A spring-set motor brake needs its moving plate. A spring, 12 mm across, pushes the plate's middle with 74 N onto a disc whose lining is a ring 48 to 72 mm across. When fed, a magnet on the spring's side pulls the plate back 0.4 mm, or 0.8 when worn. Its poles are 13 to 36 and 72 to 92 mm across, and its depth will be set to suit your thickness.

The plate works in a 92 mm bore. Three 5 mm pins, 41 mm from the axis and evenly spaced, run past it and must keep it from turning against 0.7 N m. The motor shaft's end, 14 mm across, stops 2.5 mm short of the plate's lining face. As 5 mm of lining wears away, the plate moves toward it. Dry, some lining dust. 3,000 a year.

The plate has to carry flux and slide freely, so it is mild steel, laser cut and then ground on its faces, since both the lining and the poles need it flat. Blackening alone only slows rust, which will do in a dry place; it must be left free of oil, which would spoil the lining's grip. It is 5.6 mm thick and 91.2 mm across, 0.4 mm clear of the bore all round.

Three open notches, 6 mm wide, run on the pins with 0.5 mm on each side. 0.7 N m at 41 mm is only 17 N, so plain edges will do. The notches end 38 mm from the axis, outside the lining's 36, so the lining is backed all round.

With the linings gone, the shaft's end would stand 2.5 mm into the plate. The recess on that side is 16 mm across and 3.5 mm deep. A depth of 2.5 mm would leave nothing to spare: with a few tenths of error in the lengths, the plate would land on the shaft's end before the linings are gone, and the spring would no longer press on the disc. The 3.5 mm gives 1 mm to spare and leaves 2.1 mm of steel under the spring, ample for 74 N.

The model, in CadQuery:

```python
"""Armature. The notches run on the guide pins; the recess clears the shaft's end until both linings are worn away."""

import cadquery as cq

ARMATURE_D = 91.2
ARMATURE_T = 5.6
END_ROOM_D = 16
END_ROOM_DEPTH = 3.5  # the shaft's end comes 2.5 into the plate
GUIDE_R = 41
NOTCHES = 3
NOTCH_W = 6

notches = (
    cq.Workplane("XY")
    .polarArray(ARMATURE_D / 2, 0, 360, NOTCHES)
    .slot2D(ARMATURE_D - 2 * GUIDE_R + NOTCH_W, NOTCH_W)
    .extrude(ARMATURE_T)
)
end_room = cq.Workplane("XY").circle(END_ROOM_D / 2).extrude(END_ROOM_DEPTH)

plate = (
    cq.Workplane("XY")
    .circle(ARMATURE_D / 2)
    .extrude(ARMATURE_T)
    .cut(notches)
    .cut(end_room)
)

result = plate
```
